This piece holds a small servo motor in the side wall of a robot's wrist and lets its toothed belt be tensioned by 3 mm each way. Measured from the wall's outer face on the motor's axis, the motor's front lies 11 mm inside; it has a 60 mm square flange, a 50 mm spigot and four M4 screws on a 70 mm circle, and passes a window 68 mm long along the belt and 64 mm wide. The wall has four M4 threads at ±9 mm along the belt and ±40.5 mm across it, a 42 mm pulley starts 7 mm outside the wall, the motor gives up to 3 N m at 19 mm belt radius, and 400 pieces are needed a year under a closed cover.

The motor must sit 11 mm deep, yet be fixed from outside and slide. I mill a stepped plate from 6061-T6: a 60 mm square block that goes into the window, and 5 mm ears that lie on the wall.

The block leaves 4 mm at each end of the 68 mm window, so the 3 mm of travel ends in the slots and not against the wall. The ears are 36 mm wide and 92 mm long, with four 4.5 mm slots. At 5 mm thick they stay 2 mm clear of the pulley.

A 50 mm H7 bore centres the motor, and its screws have threads 10 mm deep in 16 mm of metal. The belt's working pull is only 3 / 0.019 = 160 N; with preload its two strands together draw on the plate with up to about 320 N. Four M4 screws that clamp with 2 kN each hold 4 x 2000 x 0.15 = 1200 N by friction, so they hold the setting. Milling needs no pattern or die.

The model, in CadQuery:

```python
"""Motor plate."""

import cadquery as cq

PITCH, TAP_DRILL, CLEAR = 0.7, 3.3, 4.5  # M4
LEAD = 0.5
SPIGOT, PCD, BOLT = 50, 70, 4
BELT_TRAVEL = 3
MOTOR_SUNK, EAR_THICK, PLATE_BLOCK, PLATE_EARS = 11, 5, (60, 60, 8), (36, 92, 4)  # MOTOR_SUNK is how far the motor's front lies inside the wall's outer face


def rounded(length, width, r, height):
    return cq.Workplane("XY").rect(length, width).extrude(height).edges("|Z").fillet(r)


def at_ear_root(edge):
    c = edge.Center()
    return abs(abs(c.x) - PLATE_EARS[0] / 2) + abs(abs(c.y) - PLATE_BLOCK[1] / 2) < 0.01


ears = (
    rounded(*PLATE_BLOCK, EAR_THICK)
    .union(rounded(*PLATE_EARS, EAR_THICK))
    .edges("|Z")
    .filter(at_ear_root)
    .fillet(3.5)
)
# slots to tension the belt
slots = (
    cq.Workplane("XY")
    .rarray(18, 81, 2, 2)
    .slot2D(2 * BELT_TRAVEL + CLEAR, CLEAR)
    .extrude(EAR_THICK)
)

motor_front = cq.Workplane("XY", origin=(0, 0, -MOTOR_SUNK))
bore = motor_front.circle(SPIGOT / 2).extrude(MOTOR_SUNK + EAR_THICK + 0.5)
screws = motor_front.polarArray(PCD / 2, 45, 360, 4).circle(BOLT / 2).extrude(10)
tap_drills = motor_front.polarArray(PCD / 2, 45, 360, 4).circle(TAP_DRILL / 2).extrude(10 + 2 * PITCH)

result = (
    rounded(*PLATE_BLOCK, MOTOR_SUNK)
    .translate((0, 0, -MOTOR_SUNK))
    .union(ears.cut(slots))
    .cut(bore)
    .faces("<Z")
    .edges(cq.selectors.RadiusNthSelector(-1))
    .chamfer(LEAD)
    .cut(screws)
    .cut(tap_drills)
)
```
